Eight battery blocks of 32 kg lie in a steel tray under a rail cart. Something on the tray's floor must keep each in its own place, so that they neither touch nor strain their cables.

A block's footprint is 250 across the tray by 260 along it, true to within 2 mm. The lower edges of its case that run across the tray are rounded to 6. There are two rows of four: the middles are 265 apart across and 275 along, set evenly about the middle of the floor's flat part. That flat part is 612 x 1,140, bounded by the tray's bends on three sides and its front plate on the fourth.

Blocks are lowered in from above by hoist. Design for a 1 g bump in any level direction. The tray is coated after assembly. One per cart, 60 carts a year.

Single stops would mean many small pieces to place and weld. One laser-cut S235 plate with eight windows sets all the places at once, so I use that and weld it to the floor.

Each window is 255 x 265, which leaves 2.5 all round a block whose case may vary by 2. Between windows stand bars 10 wide. The outline, 608 x 1,136, stays 2 clear of the bends and the front plate, so the plate lies flat.

Thickness follows from the case. Its lower edges across the tray are rounded to 6, and a plate no thicker than that would meet only the curve, which a block could climb. At 8 mm there are 2 of upright face to push on.

In a 1 g bump a block pushes with 314 N. On the longest bar, 265, taken as free at its ends, that makes 10.4 N m, or 78 MPa in a 10 x 8 section. The steel yields at 235.

The part in OpenSCAD (millimetres):

```openscad
// Battery locator.

$fn = 96;

PLATE = 12;
LIGHT = 8;
CROSS_Y = 360;
BLOCK_L = 260;
BLOCK_H = 250;
BLOCK_PITCH = 275;
BLOCK_R = 6;
ROW = 4;
ROW_GAP = 15;
SLIDE_W = 36;
SHIM_T = 2;
TRAY_W = 2 * (CROSS_Y - PLATE / 2 - SLIDE_W - SHIM_T);
TRAY_L = 1150;
TRAY_T = 5;
TRAY_R = 5;
// round each block, whose case is moulded to within 2, and to the tray's bends
LOCATOR_PLAY = 2.5;
LOCATOR_EDGE = 2;

bend = TRAY_R + TRAY_T;

module rounded_rectangle(w, h, r) {
    offset(r = r)
        square([w - 2 * r, h - 2 * r], center = true);
}

// lies on the tray's floor, with a window for each block
module plate() {
    linear_extrude(height = LIGHT)
        difference() {
            rounded_rectangle(TRAY_W - 2 * (bend + LOCATOR_EDGE), TRAY_L - bend - 2 * LOCATOR_EDGE, BLOCK_R);
            for (x = [-1, 1] * (ROW_GAP + BLOCK_H) / 2, i = [0 : ROW - 1])
                translate([x, (i - (ROW - 1) / 2) * BLOCK_PITCH])
                    rounded_rectangle(BLOCK_H + 2 * LOCATOR_PLAY, BLOCK_L + 2 * LOCATOR_PLAY, LOCATOR_PLAY);
        }
}

plate();
```
